- Removable lid over the cable space of a rack server, 100,000 a year.
- Datum (mm): x from centre, y back from the rack face, z up from the underside.
- It fills the gap between a fixed panel ending at y 121 and a main cover starting at y 176. Top face at z 86.8, level with both.
- The chassis walls' outer faces are at x ±217. Their L-shaped slots, at z 80, take the 4 mm necks of headed studs, at y 131 and 156 when shut. The studs' 3 mm shanks are fixed in this lid.
- To open it, a user pushes it 10 mm back with both thumbs, once the main cover, which laps the shielding strip, is off, and lifts it.
- A shielding strip is spot-welded underneath at y 164. It starts at y 160.8, its upper face 1 mm below the sheet. The front edge rests on dimples at y 125.
- Edges are handled with the server open.

The lid has to straddle the walls and carry studs that point inward, so it is a channel with two skirts, stamped from 1 mm galvanised steel. The skirts' inner faces are at ±217.2, which leaves 0.2 mm to slide on each wall. They reach down to z 74.3, 5.7 mm below the studs' centres. The stud holes are countersunk outside, so that the shanks can be flared flush.

The strip runs from y 121.2 to 175.4, with small gaps to both neighbours.

A sheet 436 mm wide and only 54 mm long bends easily across the server. A flat rib 14 mm wide and 0.6 mm deep stiffens it, struck in two lengths. Near each end a pressed pad of 14 × 24 mm, 0.5 mm deep, gives the thumb a hold close to the slots. Rib and pads end before the shielding strip begins. The cut edges are coined 0.2 mm on both faces for the hands that lift it.

The model, in FreeCAD:

```python
"""Cover strip."""

import FreeCAD as App
import Part
from FreeCAD import Vector

T = 1
BEND_R = 1
COIN = 0.2
HEIGHT = 86.8
TUB_X = 217
CEILING = HEIGHT - T
STRIP_Y = 121
COVER_Y = 176
SKIRT_X = TUB_X + 0.2 + T
LID_STUD_Z = 80
STRIP_STUD_Y = (131, 156)
SIDES = (-1, 1)
TOL = 1e-4


def bend_edges(body, z):
    """Edges along Y at height z, one at each side."""
    return [
        e for e in body.Edges
        if abs(e.CenterOfMass.z - z) < TOL and abs(e.CenterOfMass.x) > TUB_X
    ]


def lid(span, skirt_z, studs):
    """Sheet bent down at both sides, with its cut edges coined and countersunk stud holes."""
    inner_x = SKIRT_X - T
    profile = [
        (SKIRT_X, skirt_z), (SKIRT_X, HEIGHT), (-SKIRT_X, HEIGHT), (-SKIRT_X, skirt_z),
        (-inner_x, skirt_z), (-inner_x, CEILING), (inner_x, CEILING), (inner_x, skirt_z),
    ]
    points = [Vector(x, span[0], z) for x, z in profile]
    face = Part.Face(Part.makePolygon(points + points[:1]))
    body = face.extrude(Vector(0, span[1] - span[0], 0))
    body = body.makeFillet(BEND_R, bend_edges(body, CEILING))
    body = body.makeFillet(BEND_R + T, bend_edges(body, HEIGHT))

    # Coins the cut edges of the sheet on both faces; the countersunk stud holes follow.
    cut_faces = [
        f for f in body.Faces
        if abs(f.CenterOfMass.y - span[0]) < TOL
        or abs(f.CenterOfMass.y - span[1]) < TOL
        or abs(f.CenterOfMass.z - skirt_z) < TOL
    ]
    body = body.makeChamfer(COIN, [e for f in cut_faces for e in f.Edges if e.Length > 2.5 * T])
    for s in SIDES:
        inward = Vector(-s, 0, 0)
        for y in studs:
            pos = Vector(s * SKIRT_X, y, LID_STUD_Z)
            body = body.cut(Part.makeCylinder(3 / 2, T, pos, inward))
            body = body.cut(Part.makeCone(4.4 / 2, 0, 4.4 / 2, pos, inward))
    return body


def embosses(body, points, h, length, width, parts=1):
    """Flat-topped forms with walls at 45 degrees, struck down from the top. A long one is struck in parts."""
    pitch = (length + 2 * (h + T)) / parts
    form_l = pitch - 2 * T
    form_w = width + 2 * h
    # The walls slope below z = 0; the upright land above it stays within the sheet or in the air.
    form = Part.makeBox(form_l, form_w, h + T / 2, Vector(-form_l / 2, -form_w / 2, -h))
    corners = [e for e in form.Edges if abs(e.Vertexes[0].Z - e.Vertexes[1].Z) > h]
    form = form.makeFillet(h + 0.5, corners)
    bottom = min(form.Faces, key=lambda f: f.CenterOfMass.z)
    form = form.makeChamfer(h, bottom.Edges)
    for x, y in points:
        for i in range(parts):
            form_x = x + (i - (parts - 1) / 2) * pitch
            body = body.fuse(form.translated(Vector(form_x, y, CEILING)))
            body = body.cut(form.translated(Vector(form_x, y, HEIGHT)))
    return body


strip = lid((STRIP_Y + 0.2, COVER_Y - 0.6), 74.3, STRIP_STUD_Y)
strip = embosses(strip, [(0, 146)], 0.6, 360, 14, 2)  # rib in two lengths
strip = embosses(strip, [(s * 200, 146) for s in SIDES], 0.5, 14, 24)  # thumb pads

result = strip
Part.show(result)
```
